Inside each rubber-like roller of our omni wheel we need a rigid body that joins the tread to its bearings. The roller turns freely on a fixed axle and takes up to 550 N across it, most of it on one bearing when the floor touches near an end.

From the roller's mid-length: the tread reaches 22 mm each way, and is 30 mm across in the middle and 23.5 mm at the ends. It is injected round this part, needs at least 2 mm of wall before its edges are rounded, and must not slip. Two sealed bearings, 8 × 16 × 5 mm, lie between 16.5 and 21.5 mm on each side, with their outer rings held in this part. The axle between them is 8 mm across and must not touch.

Indoor floors, occasionally damp. A robot has 36, which makes 3,600 a year.

The diameter is squeezed from both sides. The bearing needs 16 mm, and the tread's ends allow 19.5 mm at most. I take 19 mm, which leaves 1.5 mm of metal round the bearing and 2.25 mm of tread.

It is 44 mm long, to support the tread over its full length. Each end has a seat of 15.99 mm, a light press for the outer ring, with a 0.3 mm lead-in. The seat is 5.5 mm deep, so the bearing sits 0.5 mm inside the end.

Between the seats the bore is 14 mm. That leaves a 1 mm shoulder behind each outer ring and 3 mm of air round the axle.

Turning from 6061 bar suits this plain round shape, and the outside is knurled in the same machine to key the tread.

The model, in build123d:

```python
"""Roller core. Knurled outside, so that the tread keys to it."""

from build123d import *

ROLLER_L = 44
CORE_D, CORE_BORE, BEARING_RECESS = 19, 14, 0.5
ROLLER_BEARING = (8, 16, 5)
BEARING_FLOOR = ROLLER_L / 2 - BEARING_RECESS - ROLLER_BEARING[2]
LIGHT_PRESS = 0.01


def turned(*profile):
    """A round piece from its half section of (radius, z)."""
    with BuildPart() as piece:
        with BuildSketch(Plane.XZ):
            Polygon(*profile, align=None)
        revolve(axis=Axis.Z)
    return piece.part


def core_seat():
    half, seat = ROLLER_L / 2, (ROLLER_BEARING[1] - LIGHT_PRESS) / 2
    return [(CORE_BORE / 2, BEARING_FLOOR), (seat, BEARING_FLOOR), (seat, half - 0.3), (seat + 0.3, half)]


end = [*core_seat(), (CORE_D / 2, ROLLER_L / 2)]

result = turned(*end, *[(r, -z) for r, z in reversed(end)])
```
